After each closing stroke a breaker's camshaft must not swing back. Two one-way bearings side by side hold it, each through an arm that leads its torque to the frame; that makes 1,200 arms a year. The bearing is 72 mm across and 17 mm wide, and its outer ring takes an 8 x 5 x 14 mm key on the side facing the frame's pillar; the key stands 2.5 mm out of the ring. The pillar is 20 mm across and parallel to the shaft, 126.5 mm from its axis. An arm may be no wider than its bearing. It sees up to 132 Nm, suddenly. The shaft bends a little under load, and the bearing must not be forced sideways by that.

A bolted arm would hold the bearing in place and load it as the shaft bends. So the arm ends in an open fork, which bears on the pillar across the arm only and is free to slide along it.

The force at the pillar is 132 Nm / 0.1265 m = 1,043 N. Each prong is 8 mm thick and 15 mm wide. With a 12 mm lever to the bottom of the slot it sees 78 MPa, which S355 carries with room for the blow.

The plate is 15 mm thick, so neighbouring arms clear each other by 2 mm. The hub is 94 mm across, 11 mm of wall round the bearing.

The outline is laser-cut. The bore, 0.02 mm under the ring for a press fit, the keyway and the 20.05 mm slot are then machined, because they decide fit and backlash.

The part in FreeCAD (millimetres):

```python
"""Backstop arm."""

import math
import FreeCAD as App
import Part
from FreeCAD import Vector


def about(middle, size):
    return (middle - size / 2, middle + size / 2)


RUNNING = 0.05
CAM = (-108, 196)
PILLAR_D, PILLARS = 20, [(-28, 98), (-245, 325), (-75, 565)]
HOUSING_FIT = 0.02
BACKSTOP = dict(outer=72)  # one-way bearing CSK35PP, with a keyway in each ring
BACKSTOP_ARM = 15
BACKSTOP_HUB = 94
BACKSTOP_FORK = 18
BACKSTOP_REACH = math.dist(CAM, PILLARS[0])
ARM_KEY = dict(wide=8, top=38.6, corner=0.3)
THROUGH = 2 * BACKSTOP_ARM


def upright(shape):
    """The edges parallel to Z."""
    return [e for e in shape.Edges if e.BoundBox.XLength < 1e-3 and e.BoundBox.YLength < 1e-3]


def rect(u, v, high, radius):
    """A block with rounded upright edges, centred on z = 0."""
    box = Part.makeBox(u[1] - u[0], v[1] - v[0], high, Vector(u[0], v[0], -high / 2))
    return box.makeFillet(radius, upright(box))


def disc(d, high):
    return Part.makeCylinder(d / 2, high, Vector(0, 0, -high / 2))


def lever(hub_r, end, r, high, hub=0):
    """A hub with a tapering arm along X to an end of radius r; with equal radii, a slot."""
    z = -high / 2
    sine = (hub_r - r) / (end - hub)
    cosine = math.sqrt(1 - sine ** 2)
    root = [Vector(hub + hub_r * sine, side * hub_r * cosine, z) for side in (1, -1)]
    nose = [Vector(end + r * sine, side * r * cosine, z) for side in (1, -1)]
    wire = Part.Wire([
        Part.Arc(root[0], Vector(hub - hub_r, 0, z), root[1]).toShape(),
        Part.LineSegment(root[1], nose[1]).toShape(),
        Part.Arc(nose[1], Vector(end + r, 0, z), nose[0]).toShape(),
        Part.LineSegment(nose[0], root[0]).toShape(),
    ])
    return Part.Face(wire).extrude(Vector(0, 0, high))


def keyway(wide, top, corner):
    return rect((0, top), about(0, wide), THROUGH, corner)


def backstop_slot():
    r = (PILLAR_D + RUNNING) / 2
    return lever(r, BACKSTOP_REACH + PILLAR_D, r, THROUGH, hub=BACKSTOP_REACH - 2)


def backstop_plate():
    back = BACKSTOP_REACH - 24
    hub = disc(BACKSTOP_HUB, BACKSTOP_ARM)
    arm = lever(15, BACKSTOP_REACH, 8, BACKSTOP_ARM)
    fork = rect((back, BACKSTOP_REACH + 10), (-BACKSTOP_FORK, BACKSTOP_FORK), BACKSTOP_ARM, 5)
    part = hub.multiFuse([arm, fork]).removeSplitter()

    # where the arm leaves the hub
    part = part.makeFillet(15, [e for e in upright(part) if 0 < e.CenterOfMass.x < BACKSTOP_HUB / 2])
    # where the arm meets the back of the fork, inside its rounded corners
    part = part.makeFillet(3, [e for e in upright(part)
                               if abs(e.CenterOfMass.x - back) < 0.01
                               and abs(e.CenterOfMass.y) < BACKSTOP_FORK - 5 - 0.5])

    part = part.cut(backstop_slot())
    return part.cut(disc(BACKSTOP["outer"] - HOUSING_FIT, THROUGH))


plate = backstop_plate()
result = plate.cut(keyway(**ARM_KEY)).removeSplitter()
Part.show(result)
```
